- Links two rotary actuators at each hip of a walking exoskeleton: an upright one that turns the leg, and a fore-and-aft one that swings it sideways.
- Datum: where both axes cross; x sideways, y backwards, z up.
- Upright actuator: two lever feet bear on a plane at y −35, centred at z ±40.5, each 62 mm wide and 10 high. Each has a 6 mm dowel hole at x 0 and holes for M5 at x ±26. From the lower foot a toe 44 mm wide and 6 thick reaches up to z −15.5, with M6 threads at x ±13, z −22.5. A stop takes two M5 screws at z ±7.5, 10 mm to one side.
- Fore-and-aft actuator: a block 78 mm long, centred at y −108. Its top is at z 21, with M5 threads at x ±21.5 and 8 mm dowels at x 0, both at y −140 and −76.
- One-legged stance: 1,300 N of weight and 340 N·m about the fore-and-aft axis.
- Six a year, the same piece left and right.

Two seats at right angles set the form: an upright flange for the levers and a tongue that lies on the other actuator's block. Bolting two plates together would put a joint at the corner, where the moment is greatest. I mill the piece from one billet of 7075. At six a year a forging die can't pay.

The tongue is 64 mm wide and 14 thick. Between block and flange it is twisted by 340 N·m: 340,000 / (0.288 × 64 × 14²) = 94 MPa. Over the block, which stiffens it, a pocket 6 mm deep saves weight.

At the flange the weight adds bending: 1,300 × 61 / (64 × 14² / 6) = 38 MPa. If the inner corners above and below the tongue were sharp there, a crack could start in them under the load of every step. Both have a radius of 2.5 mm. At 3 mm the upper one would touch the threads for the upper lever's screws; now it ends 0.5 mm short of them.

The flange is 64 by 91 by 12 mm, tall enough for both lever feet, and is threaded for their M5 screws. Two countersunk M6 holes from the front meet the lower foot's threads. They are drilled from the back, with the flange's other holes. Only the countersinks are cut from the front, where the tongue juts out 100 mm but stays 43.5 mm from their axes: room for a slim, long tool holder. Reamed dowel seats take the shear. Stop threads on both sides of the axis let one piece serve either hip.

The part in FreeCAD (millimetres):

```python
"""Hip yoke. From the yaw axis: the flange takes the yaw levers, the tongue carries the roll actuator."""

import FreeCAD as App
import Part
from FreeCAD import Vector

ROLL_Y = -15
YAW_Y = 93
CLEAR = {3: 3.4, 4: 4.5, 5: 5.5, 6: 6.6, 8: 9}
SUNK_HEAD = {4: (8.96, 2.48, 2.5), 5: (11.2, 3.1, 3), 6: (13.44, 3.72, 4)}
COVER_PIN = 8
LEVER_PIN = 6
PIN_SEAT = 9
PIN_FIT = 0.02
LONG = 50
WIDE = 40
BLOCK_HEIGHT = 42
COVER = 14
MOUNT_Y = 21.5
LEVER = 10
LEVER_GAP = 1.5
LEVER_DROP = 35
LEVER_SCREW_Y = 26
ROLL_LEVER = 14
LEVER_TOE_SCREWS = [(-18, -13), (-18, 13)]
STOP_SCREWS = [(-7.5, -10), (7.5, -10)]
YOKE_WIDTH, YOKE_FLANGE, YOKE_TONGUE = 64, 12, 14
YOKE_POCKET = (32, 48, 6)
YOKE_FILLET = 2.5  # ends 0.5 short of the upper lever's threads


def both_ends(half):
    """A whole outline from the half that lies at positive v."""
    return [*half, *[(u, -v, *rest) for u, v, *rest in reversed(half)]]


def holes(axis, start, end, diameter, at):
    """Cylinders from start to end on an axis. Their u and v are x and z on "y", x and y on "z"."""
    low, depth = min(start, end), abs(end - start)
    if axis == "y":
        return [Part.makeCylinder(diameter / 2, depth, Vector(u, low, v), Vector(0, 1, 0)) for u, v in at]
    return [Part.makeCylinder(diameter / 2, depth, Vector(u, v, low)) for u, v in at]


def sink(face, top, bore, at):
    """A 90 degree countersink along y, from diameter top on the face down to the bore."""
    return [Part.makeCone(top / 2, bore / 2, (top - bore) / 2, Vector(u, face, v), Vector(0, 1, 0)) for u, v in at]


def sunk_holes(face, back, size, at):
    return holes("y", face, back, CLEAR[size], at) + sink(face, SUNK_HEAD[size][0], CLEAR[size], at)


def mount_screws(liner):
    """Where an actuator is screwed to the link above it: (along its axis, across)."""
    return [(s * (liner + COVER) / 2, y) for s in (-1, 1) for y in (-MOUNT_Y, MOUNT_Y)]


def lever_width(liner):
    return ROLL_LEVER if liner == LONG else LEVER


def lever_x(liner):
    return liner / 2 + COVER + LEVER_GAP + lever_width(liner) / 2


def lever_screws(liner):
    """Where an actuator's levers are screwed to the link that they turn: (along its axis, across)."""
    return [(s * lever_x(liner), y) for s in (-1, 1) for y in (-LEVER_SCREW_Y, LEVER_SCREW_Y)]


def cover_pins(liner):
    return [(s * (liner + COVER) / 2, 0) for s in (-1, 1)]


def lever_pins(liner):
    return [(s * lever_x(liner), 0) for s in (-1, 1)]


def stop_screws():
    """On both sides of the axis, so that the yoke serves either leg."""
    return both_ends(STOP_SCREWS)


def pin_seats(axis, face, depth, pin, at):
    """Reamed holes that dowels are pressed into."""
    return holes(axis, face, face + depth, pin - PIN_FIT, at)


face, top = -LEVER_DROP - YOKE_FLANGE, BLOCK_HEIGHT / 2 + YOKE_TONGUE
middle, height = ROLL_Y - YAW_Y, 2 * lever_x(WIDE) + LEVER

flange = Part.makeBox(YOKE_WIDTH, YOKE_FLANGE, height, Vector(-YOKE_WIDTH / 2, face, -height / 2))
flange = flange.makeFillet(4, [e for e in flange.Edges if e.BoundBox.YLength > 1])

tip = middle - LONG / 2 - COVER
tongue = Part.makeBox(YOKE_WIDTH, face - tip, YOKE_TONGUE, Vector(-YOKE_WIDTH / 2, tip, BLOCK_HEIGHT / 2))
tongue = tongue.makeFillet(9, [e for e in tongue.Edges
                               if e.BoundBox.ZLength > 1 and abs(e.CenterOfMass.y - tip) < 0.1])

yoke = flange.fuse(tongue).removeSplitter()
roots = [e for e in yoke.Edges
         if e.BoundBox.XLength > 1 and e.BoundBox.YLength < 0.1 and e.BoundBox.ZLength < 0.1
         and abs(e.CenterOfMass.y - face) < 0.1 and 0 < e.CenterOfMass.z < top + 0.1]
yoke = yoke.makeFillet(YOKE_FILLET, roots)  # the inner corners above and below the tongue

pocket = Part.makeBox(*YOKE_POCKET, Vector(-YOKE_POCKET[0] / 2, middle - YOKE_POCKET[1] / 2, top - YOKE_POCKET[2]))
pocket = pocket.makeFillet(8.5, [e for e in pocket.Edges if e.BoundBox.ZLength > 1])

cuts = [pocket]
cuts += holes("y", face, -LEVER_DROP, 5, [(across, axial) for axial, across in lever_screws(WIDE) + stop_screws()])
cuts += sunk_holes(face, -LEVER_DROP, 6, [(across, -lever_x(WIDE) - axial) for axial, across in LEVER_TOE_SCREWS])
cuts += pin_seats("y", -LEVER_DROP, -PIN_SEAT, LEVER_PIN, [(across, axial) for axial, across in lever_pins(WIDE)])
cuts += holes("z", 0, top, CLEAR[5], [(across, middle + axial) for axial, across in mount_screws(LONG)])
cuts += pin_seats("z", top, -YOKE_TONGUE, COVER_PIN, [(across, middle + axial) for axial, across in cover_pins(LONG)])
for tool in cuts:
    yoke = yoke.cut(tool)

result = yoke.removeSplitter()
Part.show(result)
```
